Each of a generator's four rubber engine mounts needs a raised seat on a flat cross member 92 mm wide, which makes 80,000 seats a year. The mount has a 48 mm round plate that must sit 17 mm above the cross member, and an M10 stud that points 18 mm down from it; the stud takes a 10 mm high nut, tightened with a socket through a 30 mm hole in the cross member on the same axis. The engine and alternator weigh about 70 kg together, to be taken at three times their weight when wheeled over rubble, outdoors.

The nut needs space under the seat, so the part is a bridge: a hat of 2.66 mm S235 strip, 66 mm wide, with a foot on each side of the socket hole. Under the top there is 17 - 2.66 = 14.3 mm, enough for the 10 mm nut. The stud's last millimetre dips into the hole below.

The flat of the top is about 51 mm long, so the 48 mm plate rests on it fully. The sloping legs reach feet that end 56 mm from the axis, where they can be welded.

One mount takes 70 x 9.81 x 3 / 4 = 515 N. Spread by the plate, and with the feet treated as free to turn, this gives 8.2 Nm at the 11 mm stud hole, or 126 MPa. S235 yields at 235 MPa. A progressive die makes the whole shape from strip.

The model, in CadQuery:

```python
"""Saddle."""

import math

import cadquery as cq

THICK = 2.66
CLEAR = {3: 3.4, 4: 4.5, 5: 5.5, 6: 6.6, 8: 9, 10: 11, 12: 13}
SADDLE_H, SADDLE_W, SADDLE_STEPS = 17, 66, (27, 42, 56)

top, foot, end = SADDLE_STEPS
slope = math.atan2(SADDLE_H - THICK, foot - top)
miter = THICK / 2 * math.tan(slope / 2)

# Right half of the section with sharp bends, from the top face round to the underside
half = [
    (top + miter, SADDLE_H),
    (foot + miter, THICK),
    (end, THICK),
    (end, 0),
    (foot - miter, 0),
    (top - miter, SADDLE_H - THICK),
]


def bends(*heights):
    """Picks the bend edges at the given heights, leaving out the sheet's ends."""
    return lambda e: abs(e.Center().x) < end - 1 and any(abs(e.Center().z - z) < 0.01 for z in heights)


result = (
    cq.Workplane("XZ")
    .polyline(half + [(-x, z) for x, z in half[::-1]])
    .close()
    .extrude(SADDLE_W / 2, both=True)
    # inside and outside of the bends
    .edges("|Y").filter(bends(THICK, SADDLE_H - THICK)).fillet(THICK)
    .edges("|Y").filter(bends(0, SADDLE_H)).fillet(2 * THICK)
    .faces(">Z").workplane(origin=(0, 0, 0)).hole(CLEAR[10])
)
```
